In a servo-driven arm, each link bolts to a disc horn on the servo's shaft and has to turn truly about that shaft. The horn has a recess 7.5 mm across and 1.2 mm deep with a 3.2 mm hole in its floor; the link, typically 2 mm sheet on the horn's face, has a reamed 7.5 mm hole over it, and an M3 pan-head screw (head 5.6 mm across, 2.4 mm high) runs down the centre into the shaft. This part must put horn and link on one axis and pass on the screw's clamping force, with nothing standing above the sheet; 1,600 are needed a year.

A plain washer would spread the screw's force but leave the link to find its own centre. A cup does both. Its outside is 7.46 mm, so it slides into both 7.5 mm holes with 0.04 mm of play. Its height of 3.2 mm is the recess plus the sheet, which brings its rim level with the sheet's face.

The inside is bored to 5.8 mm for the 5.6 mm head, leaving a wall of 0.83 mm. The floor is 0.8 mm thick, so the 2.4 mm head ends flush with the rim. A 3.2 mm hole passes the screw.

It is turned and drilled from aluminium bar in one clamping, so outside and bore share an axis. The outer edges have 0.3 mm chamfers to help it enter. It is left bright, since a coating would use up part of the fit.

CAD program (CadQuery, mm):

```python
"""Centre washer. A cup under the centre screw. It stands in the horn's recess and in the link's hole, and puts the two on one axis."""

import cadquery as cq

SHEET = 2
WASHER_BORE = 3.2
EDGE_BREAK = 0.3
HORN_RECESS_L = 1.2
AXIS_HOLE_D = 7.5  # the horn's recess, and the reamed hole over it in each link
PILOT_D = AXIS_HOLE_D - 0.04
CUP_BORE, CUP_FLOOR, CUP_H = 5.8, 0.8, HORN_RECESS_L + SHEET

cup = (
    cq.Workplane("XY")
    .circle(PILOT_D / 2)
    .extrude(CUP_H)
    .edges("%CIRCLE")
    .chamfer(EDGE_BREAK)
    .faces(">Z")
    .workplane(origin=(0, 0, CUP_H))
    .cboreHole(WASHER_BORE, CUP_BORE, CUP_H - CUP_FLOOR)
)

result = cup
```
